A small toy motor turning at about 11,800 rpm drives its gear train through this worm, which must move a nylon wheel by one tooth a turn and help to hold the train still when the motor is off. From the motor's front face, a nose fills the first 1.7 mm and the knurled shaft, 2 mm across, ends at 9.4 mm; the wheel has 19 straight teeth of module 0.5, is 2.4 mm wide, and its axis crosses 7.15 mm to the side at a height of 6.1 mm. The thread takes up to about 6 N along the shaft, all is greased, and 50,000 are needed a year.

One tooth a turn means a single start, with a lead of π × 0.5 = 1.57 mm. The wheel's pitch diameter is 9.5 mm, so the centre distance leaves a worm of 5 mm pitch diameter, set 0.1 mm close to take up play. The lead angle is then 5.7 degrees, low enough for friction to do most of the holding. The motor's drag has to add the rest.

Acetal runs well against nylon. The mould parts through the worm's axis and has a slide for the bore. The worm is 6.5 mm long, which fits between the motor's nose and the shaft's end and keeps thread on both sides of the wheel's axis.

The bore is 1.92 mm, a press of 0.04 mm a side on the knurl, which carries torque and thrust without a key. Under the thread 0.9 mm of wall remains. Both ends are chamfered by 0.6 mm.

CAD program (FreeCAD, mm):

```python
"""Worm."""

import FreeCAD as App
import Part
from FreeCAD import Vector
from math import pi, radians, tan

GRIP = 0.04  # a side, on the motor's knurl
FINE_MODULE = 0.5
BACKLASH = 0.2
WORM_D = 5
WORM_L = 6.5


def make_worm():
    """One start, right-handed, along z, with a lead angle of 5.7 degrees; with the motor's drag it holds the train still.
    Origin: on the axis, at the end toward the motor, which stands 2.4 mm from the motor's front face."""
    lead, tip, root = pi * FINE_MODULE, WORM_D / 2 + FINE_MODULE, WORM_D / 2 - 1.3 * FINE_MODULE
    wide = lambda r: lead / 4 + BACKLASH / 6 + (r - WORM_D / 2) * tan(radians(20))
    out = tip + 0.1

    corners = [(root, -wide(root)), (out, -wide(out)), (out, wide(out)), (root, wide(root))]
    profile = Part.makePolygon([Vector(x, 0, z) for x, z in corners + corners[:1]])
    path = Part.Wire(Part.makeHelix(lead, lead, WORM_D / 2).Edges)
    groove = path.makePipeShell([profile], True, True)

    worm = Part.makeCylinder(tip, WORM_L)
    worm.rotate(Vector(0, 0, 0), Vector(0, 0, 1), 45)
    worm = worm.makeChamfer(0.6, [e for e in worm.Edges if isinstance(e.Curve, Part.Circle)])
    for k in range(-1, int(WORM_L / lead) + 2):
        worm = worm.cut(groove.translated(Vector(0, 0, k * lead)))
    return worm.cut(Part.makeCylinder(1 - GRIP, 3 * WORM_L, Vector(0, 0, -WORM_L)))


result = make_worm()
Part.show(result)
```
